Between the fast and the slow end of a robot motor's gear train, one part takes the drive from a small pinion and passes it to the output gear, slowing it by 10 to 3 on the way in. With heights from the housing's nominal back, the pinion (9 teeth, module 0.45, 25°, shifted by 0.2) is 8.775 mm away at z 13.9 to 16.3; the output gear (36 teeth, module 0.5, 25°, shifted by −0.2) is 11.25 mm away at z 10.7 to 13.9, and its 3.9 mm radius hub goes on up to z 16.45. A fixed 1.2 mm steel pin carries the part between posts at z 10.6 and 16.45, housing hooks reach z 13.8 beneath it, the output peaks at 0.25 N m, and 450,000 a year are required.

The centre distances give the teeth: 30 of module 0.45 above, 9 of module 0.5 below.

The lower pinion decides the material. The output gear has four times its teeth, so it passes 0.25 / 4 = 0.0625 N m, or 28 N at 2.25 mm radius. Over the 3.2 mm shared face and with a form factor of 0.3, the roots see 28 / (3.2 × 0.5 × 0.3) = 58 MPa. That is close to the yield of plain acetal, so I use nylon with 30 % glass.

The wheel lies from z 14.2 to 16.3, 0.4 mm above the hooks. Its tips reach 7.1 mm and pass the output gear's hub with 0.2 mm to spare. The 1.26 mm bore leaves 1.1 mm of wall under the pinion's roots, and the posts leave 0.25 mm of end play.

It is injection moulded through the web, so no gate scar lies on a tooth.

The part in FreeCAD (millimetres):

```python
"""Middle gear."""

import math
import FreeCAD as App
import Part
from FreeCAD import Vector

M = 8  # pitch of the building kit's grid, not a gear module
MOTOR_H = 3 * M
MIDDLING = 0.45
COARSE = 0.5
PINION = 9
BACKLASH = 0.04
ROOT_FILLET = 0.3
SHIFT, PRESSURE = 0.2, math.radians(25)  # spur stages: stout teeth, for the stall torque
MIDDLE_TEETH = 30
MIDDLE_Z, WHEEL_Z, GEAR_TOP = 10.7, 14.2, 16.3
GEAR_BORE = 1.26


def level(z):
    return Vector(0, 0, z)


def involute(angle):
    return math.tan(angle) - angle


def tip_radius(module, count, shift):
    return module * (count / 2 + shift + (0.9 if count == PINION else 1))


def half_tooth(module, count, shift, pressure, radius):
    """Half the angle that a tooth takes up at this radius."""
    pitch = module * count / 2
    thickness = module * (math.pi / 2 + 2 * shift * math.tan(pressure)) - BACKLASH
    return thickness / 2 / pitch + involute(pressure) - involute(math.acos(min(1, pitch * math.cos(pressure) / radius)))


def radius_arc(a, b, radius):
    """An arc from a to b that bulges to the left, or to the right if the radius is negative."""
    chord = b - a
    sagitta = abs(radius) - math.sqrt(radius**2 - (chord.Length / 2) ** 2)
    left = Vector(-chord.y, chord.x, 0).normalize()
    middle = (a + b) * 0.5 + left * math.copysign(sagitta, radius)
    return Part.Arc(a, middle, b).toShape()


def teeth(module, count, shift, pressure=PRESSURE):
    """An involute gear's outline with rounded roots, and a tooth on +x."""
    pitch, bend = module * count / 2, ROOT_FILLET * module
    root, tip = pitch - module * (1.25 - shift), tip_radius(module, count, shift)
    start = max(root + bend, pitch * math.cos(pressure))

    def point(r, k, side, out=0):
        angle = 2 * math.pi * k / count + side * (half_tooth(module, count, shift, pressure, max(r, start)) + out / r)
        return Vector(r * math.cos(angle), r * math.sin(angle), 0)

    edges = []
    for k in range(count):
        flanks = {}
        for side in (-1, 1):
            flank = [Part.Arc(*[point(r, k, side) for r in (start, (start + tip) / 2, tip)]).toShape()]
            if start > root + bend:
                flank.append(Part.LineSegment(point(root + bend, k, side), point(start, k, side)).toShape())
            flank.append(radius_arc(point(root + bend, k, side), point(root, k, side, bend), side * 1.1 * bend))
            flanks[side] = flank
        edges += reversed(flanks[-1])  # up one flank, over the tip and down the other
        edges.append(Part.LineSegment(point(tip, k, -1), point(tip, k, 1)).toShape())
        edges += flanks[1]
        edges.append(Part.LineSegment(point(root, k, 1, bend), point(root, k + 1, -1, bend)).toShape())
    return Part.Face(Part.Wire(edges))


pinion = teeth(COARSE, PINION, SHIFT).translated(level(MIDDLE_Z)).extrude(level(WHEEL_Z - MIDDLE_Z))
wheel = teeth(MIDDLING, MIDDLE_TEETH, -SHIFT).translated(level(WHEEL_Z)).extrude(level(GEAR_TOP - WHEEL_Z))
gear = pinion.fuse(wheel).removeSplitter()
gear = gear.cut(Part.makeCylinder(GEAR_BORE / 2, MOTOR_H))

result = gear
Part.show(result)
```
